If a balancing robot loses power, this leg shoots out ahead and catches it. It slides 195 mm along a tube that is 45.2 × 19.8 mm inside, between side guides 19.65 mm apart at the mouth. Take the leg's tail face as zero, lengths forward.

- Tip: a roller 22 mm across and 10.5 wide, on a 6 × 18 mm pin at 296, 2 mm below the centreline.
- At 62: a 13.7 mm cross bar goes through from side to side; two springs push on it with 13 N each.
- Tail: a flat steel plate, held by two M3 screws at (5, 5) and (−5, −5) from the centreline.

Run out, the leg bears up against the front edge of the tube's roof 126 mm ahead of its tail. The roller then takes an estimated 630 N upward. The leg must slide freely after months at rest, dry, and be light enough to get out in a fraction of a second. 30 a year.

The worst section is at the edge of the tube's roof, 170 mm behind the roller. A solid 19.05 mm square bar has a modulus of 1,152 mm³, so the stress is 630 × 170 / 1,152 = 93 MPa. 6061-T6 carries that with ease at a third of steel's weight. At the cross bar's hole the moment is under half, and the stress about 76 MPa.

This is a stock size that also fits the guides with 0.3 mm a side and the tube with under 0.4 mm above and below. So I saw the bar to 302 mm and leave its faces as they are. Hard anodising lets them slide dry. The pin's hole and the two threads are plugged meanwhile: a coat 0.05 mm thick would close the hole by about 0.05 mm, more than the whole press fit.

A fork 11.1 mm wide is milled into the tip, with 0.3 mm of play each side of the roller. The roller reaches 5 mm past the tip and 3.5 mm below the bar, so it touches the floor first. The pin is a press fit in a 5.98 mm hole, the cross bar is bonded in a 14 mm one, and the tail has two M3 threads.

CAD program (CadQuery, mm):

```python
"""Drop leg. Its tail at y = 0, and a fork for the roller at its tip."""

import cadquery as cq

LEG = 19.05
LEG_LENGTH = 302
ROLLER_D = 22
ROLLER_WIDTH = 10.5
ROLLER_PLAY = 0.3
ROLLER_AT = (0, -296, -2)
PIN_SEAT = 5.98
CROSSHEAD_Y = -62
CROSSHEAD_D = 14
ARMATURE_SCREWS = ((5, 5), (-5, -5))
ARMATURE_TAP = 9
BACKWARD = cq.Plane(origin=(0, 0, 0), xDir=(1, 0, 0), normal=(0, 1, 0))

FORK_WIDTH, FORK_END = ROLLER_WIDTH + 2 * ROLLER_PLAY, ROLLER_AT[1] + ROLLER_D / 2

fork = (
    cq.Workplane("XY")
    .center(0, -LEG_LENGTH)
    .slot2D(2 * (FORK_END + LEG_LENGTH) + FORK_WIDTH, FORK_WIDTH, 90)
    .extrude(LEG, both=True)
)

leg = cq.Workplane("XZ").rect(LEG, LEG).extrude(LEG_LENGTH).cut(fork)

for place, d in ((ROLLER_AT, PIN_SEAT), ((0, CROSSHEAD_Y, 0), CROSSHEAD_D)):
    leg = leg.cut(
        cq.Workplane("YZ", origin=place).circle(d / 2).extrude(LEG, both=True)
    )

leg = leg.cut(
    cq.Workplane(BACKWARD)
    .pushPoints(ARMATURE_SCREWS)
    .circle(1.5)
    .extrude(-(ARMATURE_TAP + 1))
)

result = leg
```
